Two of these members join the hulls of a small folding catamaran and carry its instruments, which customers fix anywhere along the top, bottom and sides with M6 hardware on a 25 mm pitch; 1,600 are needed a year. Measured from the boat's centre line, an M6 hinge bolt crosses each end at 262.5 mm and an M6 clamp rod at 237.5 mm, both in plastic bushes 7.88 mm across and 24.8 mm long, while two cheeks, 25.25 mm apart at its top and 25.8 at its bottom, close on the member's sides, and no part outboard of the hinge may lie more than 18 mm from its axis. It works in fresh and salt water, and the worst load is a lift of 150 N at mid-length, half of it going to each hull at 370 mm from the centre line.

The cheeks set a width of 25 mm, and fixing on every side suggests a square tube. I take 25 x 25 x 2 in 6063-T6, sawn to 543 mm, drilled and anodised against salt.

The hinges lie 525 mm apart, which is 21 pitches of 25. One row of 22 holes, 8 mm across, therefore serves hinge, clamp and instruments alike. It is drilled right through from two sides.

The lift bends the tube with 75 N x 0.37 m = 27.8 N m. At a hole the section modulus is 915 mm3, so the stress is 30 MPa against a yield of about 170. That leaves room for the stress peaks at the holes' edges.

Each end runs 9 mm past the hinge. Its corners then swing at 15.4 mm, inside the 18 allowed, and 5 mm of metal remains beyond the last hole.

The model, in CadQuery:

```python
"""Crossbar."""

import cadquery as cq

BAR = 25
BAR_WALL = 2
BAR_R = 2
BAR_HOLE, BAR_PITCH, BAR_HOLES, BAR_TAIL = 8, 25, 22, 9
PIVOT_Y = BAR_PITCH * (BAR_HOLES - 1) / 2
BAR_HALF = PIVOT_Y + BAR_TAIL

bar = (
    cq.Workplane("XY")
    .box(2 * BAR_HALF, BAR, BAR)
    .edges("|X")
    .fillet(BAR_R)
    .cut(cq.Workplane("XY").box(2 * BAR_HALF, BAR - 2 * BAR_WALL, BAR - 2 * BAR_WALL))
)
for plane in ("XY", "XZ"):
    holes = (
        cq.Workplane(plane)
        .rarray(BAR_PITCH, BAR_PITCH, BAR_HOLES, 1)
        .circle(BAR_HOLE / 2)
        .extrude(BAR, both=True)
    )
    bar = bar.cut(holes)

result = bar
```
